A drone stands on four tubular legs. Your part joins one leg to the underside of the frame, and 1,200 are needed a year.

Take as datum the point where the leg's axis meets the frame's flat underside, with x pointing outward. The leg leans outward by 19 degrees from the vertical. It is aluminium tube, 19.05 mm outside with a 1.2 mm wall. Its top may end wherever suits you, and it may be drilled.

The frame offers four upright M4 screws that come down from above, at x = -19 and x = 22, y ±7. They reach 8 mm below the underside.

In a hard landing the ground pushes up with 205 N at the leg's foot, 134 mm outboard of the datum. A bent leg must be replaceable in a depot without taking the frame apart. The drone is hosed down daily and works in spray mist.

The landing force bends the joint with 205 N × 0.134 m = 27 N m. The screw rows stand 41 mm apart, so this puts about 670 N on one row, or 335 N per M4 screw.

The foot is 7 mm thick and tapped M4 for the screws from above. It leans 19 degrees to the barrel, so it lies flat on the frame while the leg stands at its angle. A neck, 25 mm square, joins the two.

The barrel below it is 24.4 mm in diameter. A 19.2 mm bore, which begins inside the neck, holds the leg from 14 to 44 mm down its axis, a grip of 1.6 diameters. At the barrel's top the stress is about 26 N m / 879 mm³ = 30 MPa.

One M3 cross bolt at 32 mm holds the leg in the socket, so a bent one comes out without opening the frame. The bolt runs along y, so its holes lie where bending stress is lowest.

I mill it from 6061-T6 and anodise it.

CAD program (build123d, mm):

```python
"""Leg socket."""

import math
from build123d import *

M3_CLEAR = 3.4
LEAD_IN = 0.5
PIPE_SEAT = 19.2
LEG_LEAN = 19
LEG_START, LEG_BOLT = 14, 32
FOOT, FOOT_SCREWS, SOCKET_W, SOCKET_BARREL, SOCKET_NECK, SOCKET_L = (-24, 27, 7), ((-19, 22), 7), 25, 24.4, 19, 44
HANG = (Align.CENTER, Align.CENTER, Align.MAX)
SIDES = (1, -1)
ALONG_Y = Rot(-90, 0, 0)
SOCKET_SCREWS = [(x, side * FOOT_SCREWS[1]) for x in FOOT_SCREWS[0] for side in SIDES]


def half_section(*points):
    """Half the section of a round piece: (radius, z) to revolve about Z, or (x, radius) about X."""
    with BuildSketch(Plane.XZ) as section:
        Polygon(*points, align=None)
    return section.sketch


def holes(places, d, depth):
    """Holes that go down from each place."""
    with Locations(*places):
        Cylinder(d / 2, depth, align=HANG, mode=Mode.SUBTRACT)


def taper(height, angle):
    return height * math.tan(math.radians(angle))


SOCKET_FOOT = Rot(0, LEG_LEAN, 0)


def socket_side(length):
    """The foot and the neck, seen along y: the leg hangs along -z, and the foot leans to meet the frame's underside."""
    with BuildSketch(Plane.XZ) as side:
        with Locations(Rot(0, 0, -LEG_LEAN) * Pos(FOOT[0], 0)):
            Rectangle(FOOT[1] - FOOT[0], FOOT[2], align=(Align.MIN, Align.MAX))
        edge = taper(SOCKET_W / 2, LEG_LEAN)
        Polygon((-SOCKET_W / 2, edge - 1), (-SOCKET_W / 2, -length), (SOCKET_W / 2, -length), (SOCKET_W / 2, -edge - 1), align=None)
        fillet([v for v in side.vertices() if abs(abs(v.X) - SOCKET_W / 2) < 0.01 and v.Y > 0.01 - length], 3.3)
    return side.sketch


with BuildPart() as socket:
    extrude(socket_side(SOCKET_NECK), SOCKET_W / 2, both=True)
    with Locations((0, 0, -SOCKET_NECK)):
        Cylinder(SOCKET_BARREL / 2, SOCKET_L - SOCKET_NECK, align=HANG)
    r = PIPE_SEAT / 2
    revolve(half_section((0, -LEG_START), (r, -LEG_START), (r, LEAD_IN - SOCKET_L), (r + LEAD_IN, -SOCKET_L), (0, -SOCKET_L)), mode=Mode.SUBTRACT)
    holes([SOCKET_FOOT * Pos(at) for at in SOCKET_SCREWS], 4, FOOT[2] + 3)
    holes([Pos(0, SOCKET_W, -LEG_BOLT) * ALONG_Y], M3_CLEAR, 2 * SOCKET_W)

result = socket.part
```
